This plate anchors one corner of a six-leg motion platform to a concrete floor. Datum: top face, midway between its two leg pedestals, X outward; the platform's centre is at X −1030.

- Pedestals at Y ±215: 172 mm rim, 99.85 mm spigot 8 mm long, six M12 screws on 134 mm, first toward X, 20 mm deep.
- Two tie bars butt against side faces that lie 840 mm from the centre, their normals 60° from X. M10 screws enter 22 mm, 15 mm below the top, at X −21.1, Y ±387.5 and X 117.5, Y ±307.5.
- Cable clamp: M4 at X −145, Y ±50, 9 mm deep.
- One M6 earth screw and four M20 floor anchors, where you like.

Each leg pushes or pulls with 40 kN, once 100 kN in an overrun, up to 26° from upright, at a joint 145 mm above the plate. Dry hall; mass counts. Fifteen a year.

Fifteen a year, flat and full of holes: I rout it from 6061-T6 plate and need no tooling. The two slanted sides follow the tie bars. The front and back edges lie at X 175 and −180, which leaves room for the pedestals' rims and the clamp.

The threads ask for the thickness. An M12 thread 23 mm deep needs a core hole of 28 mm, so 35 mm leaves almost 7 mm closed below it. At full lean, an overrun loads the worst of a pedestal's six screws with 15 kN of pull and 32 kN of tilt.

A 100 mm bore, 10 mm deep, centres each pedestal and carries its side load. The four 22 mm anchor holes stand outside the rims, two in front and two near the wide back corners, so a spanner reaches them.

Pockets 27 mm deep from below take out about 7 of 25 kg. They stay clear of the metal under the pedestals. The 8 mm floor that they leave takes the earth thread right through.

The model, in CadQuery:

```python
"""Corner plate. Z = 0 is its underside; the brief's datum, the top face, lies at Z = 35."""

import math
import cadquery as cq

DOWN = (0, 0, -1)
SIDES = (-1, 1)
PITCH = {4: 0.7, 6: 1, 8: 1.25, 10: 1.5, 12: 1.75, 16: 2}  # ISO 261 coarse


class Holes:
    """Equal holes: their mouths, the way into the metal, diameter and depth."""

    def __init__(self, at, way, d, depth, kind="plain", through=False):
        self.at = at
        self.way = way
        self.d = d
        self.depth = depth
        self.kind = kind  # plain, tapped, or fit (H7)
        self.through = through


def ring(d, count, z, first=0, centre=(0, 0)):
    """Points on a bolt circle."""
    turns = [math.radians(first + 360 * k / count) for k in range(count)]
    return [(centre[0] + d / 2 * math.cos(a), centre[1] + d / 2 * math.sin(a), z) for a in turns]


SIN60 = math.sin(math.radians(60))


def beside(r, u):
    """How far to the side of a corner's axis, at r along it, lies the line that is u from the middle along the next side."""
    return (u - r / 2) / SIN60


def to_side(r, t):
    """A point of a corner (outward, across) in the terms of the next side (outward, along)."""
    return r / 2 + t * SIN60, r * SIN60 - t / 2


FOOT_R, FOOT_T = 1030, 215  # lower joints: out from the middle, to each side
PLATE_T, PLATE_IN, PLATE_OUT, PLATE_SIDE, PLATE_CORNER_R = 35, 850, 1205, 840, 12
PLATE_POCKETS, PLATE_POCKET_DEPTH, PLATE_POCKET_R = [(20, 0, 270, 240), *[(-130, s * 190, 70, 240) for s in SIDES]], 27, 20  # middle and size
PEDESTAL_PILOT = 100
PEDESTAL_PCD = 134
BAR_H = 30
BAR_Z = PLATE_T - BAR_H / 2
BAR_SCREWS = (680, 840)
CLAMP_SCREW = 50
CLAMP_R = 885
ANCHOR_HOLES = Holes([(x, s * y, PLATE_T) for x, y in ((130, 190), (-130, 380)) for s in SIDES], DOWN, 22, PLATE_T, through=True)  # M20 anchors
PLATE_PILOTS = Holes([(0, s * FOOT_T, PLATE_T) for s in SIDES], DOWN, PEDESTAL_PILOT, 10, "fit")
PLATE_PEDESTAL_TAPS = Holes([p for s in SIDES for p in ring(PEDESTAL_PCD, 6, PLATE_T, 0, (0, s * FOOT_T))], DOWN, 12, 23, "tapped")
PLATE_CLAMP_TAPS = Holes([(CLAMP_R - FOOT_R, s * CLAMP_SCREW, PLATE_T) for s in SIDES], DOWN, 4, 11, "tapped")
EARTH_TAP = Holes([(20, -70, PLATE_T)], DOWN, 6, PLATE_T - PLATE_POCKET_DEPTH, "tapped", True)
PLATE_EDGE_TAPS = [Holes([(to_side(PLATE_SIDE, a)[0] - FOOT_R, s * to_side(PLATE_SIDE, a)[1], BAR_Z) for a in BAR_SCREWS], (-0.5, -s * SIN60, 0), 10, 25, "tapped") for s in SIDES]


def drill(body, *patterns):
    """Cuts holes into the body. A blind thread has its core hole three pitches deeper."""
    for holes in patterns:
        cuts = [(holes.d, holes.depth)]
        if holes.kind == "tapped" and not holes.through:
            pitch = PITCH[holes.d]
            cuts.append((holes.d - pitch, holes.depth + 3 * pitch))
        for point in holes.at:
            mouth = cq.Plane(origin=point, normal=holes.way)
            for d, depth in cuts:
                body = body.cut(cq.Workplane(mouth).circle(d / 2).extrude(depth))
    return body


def corner_plate_outline():
    half = [(r - FOOT_R, beside(r, PLATE_SIDE)) for r in (PLATE_IN, PLATE_OUT)]
    return [(x, -y) for x, y in half] + half[::-1]


def plate_pocket(x, y, *size):
    return (
        cq.Workplane("XY")
        .center(x, y)
        .rect(*size)
        .extrude(PLATE_POCKET_DEPTH)
        .edges("|Z")
        .fillet(PLATE_POCKET_R)
    )


plate = (
    cq.Workplane("XY")
    .polyline(corner_plate_outline())
    .close()
    .extrude(PLATE_T)
    .edges("|Z")
    .fillet(PLATE_CORNER_R)
)
for pocket in PLATE_POCKETS:
    plate = plate.cut(plate_pocket(*pocket))
plate = drill(plate, ANCHOR_HOLES, PLATE_PILOTS, PLATE_PEDESTAL_TAPS, PLATE_CLAMP_TAPS, EARTH_TAP, *PLATE_EDGE_TAPS)

result = plate
```
